- Closes the front of a welded tractor body and carries the implement drive. 25 a year.
- Datum: x from the centre plane, z from the ground.
- The side plates' outer faces are at x ±200. Their front edges run upright from z 154 to 625, then lean back 15.5° to the top plate, at z 802 to 810.
- A socket recess behind needs an opening 254 wide, from z 620 to the top.
- Motor behind, on x 0, z 353: 110 mm pilot that passes through into the gear case ahead, and four M8 on a 130 mm circle.
- Gear case ahead: M12 at (±91, 335) and (±88, 267).
- Guide rods end behind at (±145, 200), each with an M10 thread.
- An electrical panel has M6 nuts at (±179, 479). A 4 mm sensor lead passes at (118, 347).
- Loads: 1,400 N down, 133 mm ahead; a 6 kN actuator at z 195, with a cross rib behind at z 232.
- Outdoors, soil and wet.

The implement's weight tips the gear case with 1,400 N x 133 mm = 186 N m. Over the 68 mm between the M12 rows that is 2.7 kN, pulling on the flat plate. I use 8 mm S235, which welds readily to the side plates and the rib.

It is one laser-cut blank, 408 wide, so that it covers both side plates' edges with 4 mm to spare. A single 15.5° bend at z 626 follows their lean.

The recess opening is a notch open at the top. It starts 6 mm below the bend line, so the brake folds only two legs of 77 mm, not the full width of thick plate.

The motor's hole is 111 mm, a loose fit on the 110 mm pilot. The gear case ahead does the centring, so a laser-cut hole is good enough. The screw holes are plain clearance holes too: 9 for M8, 11 for M10 and 13.5 for M12. A 10 mm hole takes the sensor lead in a grommet.

The model, in CadQuery:

```python
"""Front plate."""

from math import atan, cos, radians, sin, tan
import cadquery as cq

SIDES = (1, -1)
CLEAR = {3: 3.4, 4: 4.5, 5: 5.5, 6: 6.6, 8: 9, 10: 11, 12: 13.5, 14: 15.5}  # clearance holes
BODY_HALF = 204
FRONT_Y, FRONT_T, CREASE_Z, LEAN = -360, 8, 626, tan(radians(15.5))
BEND_R = 8  # inside radius
FLOOR_Z = 147
TOP_Z = 810
RECESS_HALF = 127
ROD_X = 145
ROD_Z = 200
MOTOR_PILOT = 110
MOTOR_PCD = 130
GEAR_MODULE = 2
PINION_TEETH = 21
WHEEL_TEETH = 63
PTO_Z = 269
CASE_Z = 305
PTO_MOTOR_Z = PTO_Z + GEAR_MODULE * (PINION_TEETH + WHEEL_TEETH) / 2
MOUNT_SPOTS = [(s * x, y) for s in SIDES for x, y in ((91, 30), (88, -38))]
LOCK_SENSOR = (118, 42)
PANEL_SPOTS = [(s * 179, 479) for s in SIDES]


def front_y(z):
    """The outer face of the front plate."""
    return FRONT_Y + LEAN * max(z - CREASE_Z, 0)


def face(x=0, z=0):
    """A workplane on the upright outer face; its normal points forward."""
    return cq.Workplane("XZ", origin=(x, FRONT_Y, z))


# the bent sheet, square-cut at its top edge
angle = atan(LEAN)
top = (front_y(TOP_Z + 1), TOP_Z + 1)
inner_top = (top[0] + FRONT_T * cos(angle), top[1] - FRONT_T * sin(angle))
inner_crease = (FRONT_Y + FRONT_T, CREASE_Z - FRONT_T * tan(angle / 2))
plate = (
    cq.Workplane("YZ")
    .polyline([
        top,
        (FRONT_Y, CREASE_Z),
        (FRONT_Y, FLOOR_Z),
        (FRONT_Y + FRONT_T, FLOOR_Z),
        inner_crease,
        inner_top,
    ])
    .close()
    .extrude(BODY_HALF, both=True)
    .edges(cq.selectors.NearestToPointSelector((0, FRONT_Y, CREASE_Z)))
    .fillet(BEND_R + FRONT_T)
    .edges(cq.selectors.NearestToPointSelector((0, *inner_crease)))
    .fillet(BEND_R)
)

recess = face(z=CREASE_Z + 194).rect(2 * RECESS_HALF, 400).extrude(-80).edges("|Y").fillet(3)

holes = [
    face(z=PTO_MOTOR_Z).circle((MOTOR_PILOT + 1) / 2),
    face(z=PTO_MOTOR_Z).polarArray(MOTOR_PCD / 2, 45, 360, 4).circle(CLEAR[8] / 2),
    face(z=CASE_Z).pushPoints(MOUNT_SPOTS).circle(CLEAR[12] / 2),
    face().pushPoints([(s * ROD_X, ROD_Z) for s in SIDES]).circle(CLEAR[10] / 2),
    face().pushPoints(PANEL_SPOTS).circle(CLEAR[6] / 2),
    face(z=CASE_Z).pushPoints([LOCK_SENSOR]).circle(10 / 2),  # the lock sensor's lead
]

result = plate.cut(recess)
for hole in holes:
    result = result.cut(hole.extrude(-FRONT_T))
```
